A hobby servo turns a turret through one gear pair, and this is the small gear. Heights count from the face of the servo's horn.

- Mating gear: acetal, 51 teeth, module 1.5, 20° pressure angle, teeth from height 0 to 8.9, axis 51 mm from the servo's shaft.
- Servo horn: 20 mm disc, 2.5 mm thick, with a round pilot 6 mm across and 2 mm high, and four M2 threads on a 14 mm circle.
- A fixed plate lies 11 mm above the horn's face.
- Torque: 2.45 N·m when the servo stalls, a third of that for long periods, in both directions, at up to 60 rpm.
- It runs dry, near dripping water.
- 200 a year.

The centre distance fixes 17 teeth: 2 x 51/1.5 − 51. At stall the teeth carry 2.45/0.01275 = 192 N. With a face of 8 mm and a form factor of 0.30 that is 53 MPa at the root, which 6061 aluminium bears easily. The blank is turned from bar, drilled, hobbed and then anodised, which gives a hard skin to run on acetal without grease.

The 6.1 mm bore centres on the horn's pilot, so the four M2 screws only pass on torque, 88 N each. Their heads sit in counterbores 2.5 mm deep and stay below the top face. The 5.5 mm left under the heads lets an M2 x 8 screw fill the horn's 2.5 mm thread and no more.

Between counterbore and tooth root 1.8 mm remains. The teeth are cut 0.2 mm thin for backlash.

CAD program (CadQuery, mm):

```python
"""Pinion. Sits on the pilot of a servo's disc horn."""

from math import acos, cos, pi, radians, sin, tan
import cadquery as cq

CLEAR_M2 = 2.4
LEAD_IN = 0.5
MODULE = 1.5
PINION_TEETH = 17
BACKLASH = 0.2
GEAR_W = 8
HORN_PILOT = 6
HORN_R = 7
PINION_BORE = HORN_PILOT + 0.1
PINION_HEADS = 4.2
PINION_WEB = 5.5


def gear_face(teeth):
    """Involute teeth of 20 degrees with one tooth on +x."""
    pitch = MODULE * teeth / 2
    base, tip, root = pitch * cos(radians(20)), pitch + MODULE, pitch - 1.25 * MODULE
    involute = lambda r: tan(acos(min(base / r, 1))) - acos(min(base / r, 1))
    half = lambda r: (pi * MODULE / 2 - BACKLASH) / (2 * pitch) + involute(pitch) - involute(r)
    at = lambda r, a: (r * cos(a), r * sin(a))
    step = 2 * pi / teeth
    middle = (base + tip) / 2
    face = cq.Workplane("XY").moveTo(*at(root, -half(root)))
    for k in range(teeth):
        a = k * step
        face = (
            face.lineTo(*at(base, a - half(base)))
            .threePointArc(at(middle, a - half(middle)), at(tip, a - half(tip)))
            .lineTo(*at(tip, a + half(tip)))
            .threePointArc(at(middle, a + half(middle)), at(base, a + half(base)))
            .lineTo(*at(root, a + half(root)))
        )
        if k < teeth - 1:
            face = face.lineTo(*at(root, a + step - half(root)))
    return face.close()


width = GEAR_W

result = (
    gear_face(PINION_TEETH)
    .extrude(width)
    .faces("<Z")
    .workplane(origin=(0, 0, 0))
    .cskHole(PINION_BORE, PINION_BORE + 2 * LEAD_IN, 90)
    .faces(">Z")
    .workplane(origin=(0, 0, width))
    .polarArray(HORN_R, 0, 360, 4)
    .cboreHole(CLEAR_M2, PINION_HEADS, width - PINION_WEB)
)
```
